A gear shifter hangs under a 22.2 mm handlebar. This piece is the fixed half of its clamp and joins the housing to the bar. Datum: the bar's axis, x away from the housing, y up.

- Housing: a flat deck at y −21, and below it a side face at x −6.7, leaning 2° to x −6.3 at y −31.5. An M4 screw enters that face along x at y −26.3.
- Moving half: a 6 mm wide tongue with an eye of 3.5 mm radius, on a 3 mm pin at (−1.3, 14.6). It must swing open by 145°.
- Clamp bolt: M5 along x at y −16.4, screwed into this piece, pulling 3,000 N; the pin then carries 3,360 N. The moving half's ear starts at x 2.4.
- The rider's thumb twists the joint to the housing with up to 5.8 N m about the vertical.
- At most 15 mm along the bar.
- Rain and road salt.
- 60,000 a year.

Everything except the fork and the holes is one constant section along the bar, so I extrude it in 6061-T6, saw it, face it to 12.5 mm and anodise it.

The foot is a step: a ledge rests on the deck, and a leg about 4 mm thick hangs down the side face for the M4 screw. Against the 5.8 N m twist the leg bears on its edges, 6.25 mm from the screw, so the screw, if it holds the twist alone, must keep 5,800 / 6.25 = 930 N. Its hole is 4.5 mm, for clearance.

The bolt's thread runs through the thick part below the bar, about 10.8 mm, or two diameters of aluminium for 3,000 N. The ear's face ends at x 1.2, short of the moving ear, so a gap of about 1.2 mm remains when the bar is gripped.

At the top a 6.3 mm slot makes the fork, with 0.15 mm of play on each side of the tongue. Its two 3.1 mm cheeks share the hinge load, at about 135 MPa on their net section.

The part in OpenSCAD (millimetres):

```openscad
// Clamp base.

$fn = 96;
eps = 0.01;

DRAFT = 2;
DECK_Z = 10.5;
BAR_D = 22.2;
BAND_R = 13.7;
CLAMP_W = 12.5;
CLAMP_Z = 31.5;
KNUCKLE_R = 3.5;
HINGE_D = 3;
HINGE_ANGLE = 95;
FORK_W = 6.3;
HINGE_R = BAR_D / 2 + KNUCKLE_R + 0.1;  // the eyes swing clear of the handlebar
HINGE_AT = polar(HINGE_R, HINGE_ANGLE);
FORK_X = HINGE_AT[0] - KNUCKLE_R - 1.3;
BOLT_D = 5;
BOLT_Y = -16.4;
EAR_X = 1.2;
EAR_Y = -22;
BACK_X = -6.3;
LEG_X = -2.5;
HIP_X = -9.5;
HIP_R = 5;
FOOT_X = -11.5;
EDGE_R = 0.5;
MOUNT_D = 4;
MOUNT_Z = 5.2;

function polar(r, angle, center = [0, 0]) = center + r * [cos(angle), sin(angle)];

function arc(r, from, to, center = [0, 0]) =
    let (n = ceil(abs(to - from) / 360 * $fn))
    [for (i = [0:n]) polar(r, from + (to - from) * i / n, center)];

// Part of a disc that runs on a tangent into the hinge's eye.
module clamp_half(radius) {
    lean = acos((radius - KNUCKLE_R) / HINGE_R);
    start = HINGE_ANGLE + lean;
    eye_sweep = -(180 + lean);
    band_end = 255;  // inside the leg, clear of its rounded corner
    polygon(concat(
        arc(KNUCKLE_R, start + eye_sweep, start, HINGE_AT),
        arc(radius, start, band_end),
        [[0, 0]]
    ));
}

module bar() {
    circle(d = BAR_D);
}

module leg() {
    deck = DECK_Z - CLAMP_Z;
    foot = -CLAMP_Z;
    // round the outer corners, then the inner ones
    offset(r = EDGE_R) offset(delta = -EDGE_R)
    offset(r = -EDGE_R) offset(delta = EDGE_R)
    difference() {
        polygon([
            [-1, -1], [HIP_X, -1], [HIP_X, -14], [FOOT_X, deck],
            [BACK_X - DECK_Z * tan(DRAFT), deck], [BACK_X, foot],
            [LEG_X, foot], [LEG_X, EAR_Y], [EAR_X, EAR_Y], [0, -BAR_D / 2 + 1]
        ]);
        bar();
    }
}

module base_profile() {
    difference() {
        clamp_half(BAND_R);
        bar();
    }
    leg();
}

module base_body() {
    linear_extrude(CLAMP_W, center = true) {
        base_profile();
        // wide fillets above and below the hip
        intersection() {
            offset(r = -HIP_R) offset(delta = HIP_R) base_profile();
            translate([HIP_X - HIP_R, -18]) square([HIP_R + 0.2, 10]);
        }
    }
}

module fork() {
    translate([FORK_X, HINGE_R - 7, -FORK_W / 2]) cube([12, 14, FORK_W]);
}

module hinge_hole() {
    translate(HINGE_AT) cylinder(d = HINGE_D, h = CLAMP_W + 2 * eps, center = true);
}

module cross_hole(y, d) {
    translate([0, y, 0]) rotate([0, 90, 0]) cylinder(d = d, h = 4 * BAND_R, center = true);
}

difference() {
    base_body();
    fork();
    hinge_hole();
    cross_hole(BOLT_Y, BOLT_D);
    cross_hole(MOUNT_Z - CLAMP_Z, MOUNT_D + 0.5);
}
```
